Inside an SC fibre adapter, one of these at each port end (192,000 a year) latches the plug against a 40 N pull and holds half of a floating alignment sleeve, 3.2 mm across and 11.4 mm long, centred on the optical plane. From that plane the plug needs a catch at 7.0 mm, hooks 3.9 mm wide and 5.3 mm apart on fingers 6.8 mm apart, cam faces 5.1 mm across so that its grip can lift the hooks 0.75 mm, and a tube 4.75 mm across and 6.5 mm high that lets in its 2.5 mm ferrule. The housing offers a seat of 7.7 x 11.4 mm, 1.33 mm deep, closed by lands at its four corners, and above it a room 5.6 mm wide and 10.8 mm long, up to 9.5 mm from the plane.

The hooks must spring 0.75 mm in a short length, so I mould the insert in unfilled acetal. Each finger tapers from 1.1 mm at the base to 0.95 mm at the hook. A rigid root would mean 1.5 x 1.1 x 0.75 / 6² = 3.4% strain. The base gives too, so I expect about 2%, to be tested. About 1.0 mm stays free behind each hook.

At 40 N the neck sees 29 MPa of bending and 5 MPa of tension.

The base is 1.3 mm thick, 0.03 mm less than its seat. A pull lifts it against the lands, which brings the catch from 6.95 to about 7.0 mm. The tube's bore is 3.35 mm and ends in a shoulder at 5.85 mm, so the sleeve floats 0.15 mm. The 2.7 mm mouth passes the ferrule but keeps the sleeve in.

The mould parts through the tube, so hooks and wings draw, and pins core the bore. The gate sits in a 0.5 mm pocket in the base's side, clear of the seat.

The part in FreeCAD (millimetres):

```python
"""Latch insert."""

import math

import FreeCAD as App
import Part
from FreeCAD import Vector

draft = 0.5
room_l = 10.8
room_r = 0.5
seat_w = 7.7
seat_l = 11.4
base_t = 1.3
base_play = 0.1
base_chamfer = 0.15
gate_pocket_l, gate_pocket_depth = 4, 0.5  # in the base's side, keeps the gate's vestige off the seat
tube_d, tube_h, tube_bore, tube_bore_h, tube_mouth, tube_chamfer = 4.75, 6.5, 3.35, 5.85, 2.7, 0.25
finger_w, finger_gap, finger_h, finger_r = 3.9, 6.8, 9, 0.25
finger_root, finger_neck, finger_tip = 1.1, 0.95, 0.5  # its thickness at the base, at the hook and at the end
hook_gap, hook_z, hook_land = 5.3, 6.95, 0.6  # the catch lies 7.0 from the optical plane once a plug pulls the base against its lands
wing_w, wing_ramp = 5.1, 0.35  # the cams of the plug's grip lift each finger by two wings

inner, hook, root = finger_gap / 2, hook_gap / 2, base_t - 0.05
outer, foot = inner + finger_root, room_l / 2 - finger_r
head = [(inner + finger_neck, hook_z), (inner + finger_tip, finger_h), (inner, finger_h), (hook, hook_z + hook_land)]


def rounded_plate(x, width, length, radius):
    """Plate of the base's thickness, centred on (x, 0), with rounded corners."""
    plate = Part.makeBox(width, length, base_t, Vector(x - width / 2, -length / 2, 0))
    return plate.makeFillet(radius, [e for e in plate.Edges if e.BoundBox.ZLength > base_t / 2])


def prism(points, direction):
    """Closed polygon, extruded."""
    return Part.Face(Part.makePolygon(points + points[:1])).extrude(direction)


def side_prism(profile, width):
    """Profile in y and z, extruded along x and centred on x = 0."""
    return prism([Vector(-width / 2, y, z) for y, z in profile], Vector(width, 0, 0))


gate_pocket = rounded_plate((seat_w - base_play) / 2, 2 * gate_pocket_depth, gate_pocket_l, finger_r)
base = rounded_plate(0, seat_w - base_play, seat_l - base_play, room_r).cut(gate_pocket)
base = base.makeChamfer(base_chamfer, [e for e in base.Edges if e.BoundBox.ZLength < 0.01])

# draft on both its faces
drop = seat_w / 2 * math.tan(math.radians(draft))
drafted = prism(
    [Vector(x, -seat_l / 2, z) for x, z in [
        (-seat_w / 2, drop), (0, 0), (seat_w / 2, drop),
        (seat_w / 2, base_t - drop), (0, base_t), (-seat_w / 2, base_t - drop)]],
    Vector(0, seat_l, 0),
)
base = base.common(drafted)

# two fingers, each with a ramp and a hook
finger = side_prism(
    [(0, base_t / 2), (foot, base_t / 2), (foot, root), (outer, root), *head,
     (hook, hook_z), (inner, hook_z), (inner, root), (0, root)],
    finger_w,
)
root_edges = [
    e for e in finger.Edges
    if abs(e.CenterOfMass.z - root) < 0.1 and inner - 0.1 < e.CenterOfMass.y < outer + 0.1
]
finger = finger.makeFillet(finger_r, root_edges)
# wings beside each hook, ramped both ways
wings = side_prism([*head, (hook, hook_z + wing_ramp), (hook + wing_ramp, hook_z)], wing_w)
finger = finger.fuse(wings)
fingers = finger.fuse(finger.mirror(Vector(0, 0, 0), Vector(0, 1, 0))).removeSplitter()

# the tube holds half of the sleeve behind a shoulder
tube = Part.makeCylinder(tube_d / 2, tube_h - root, Vector(0, 0, root)).cut(
    Part.makeCylinder(tube_mouth / 2, tube_h - root, Vector(0, 0, root))
)
tube = tube.makeChamfer(tube_chamfer, [e for e in tube.Edges if e.BoundBox.ZMin > tube_h - 0.01])
bore = Part.makeCylinder(tube_bore / 2, tube_h, Vector(0, 0, tube_bore_h - tube_h))

result = base.fuse(fingers).fuse(tube).cut(bore).removeSplitter()
Part.show(result)
```
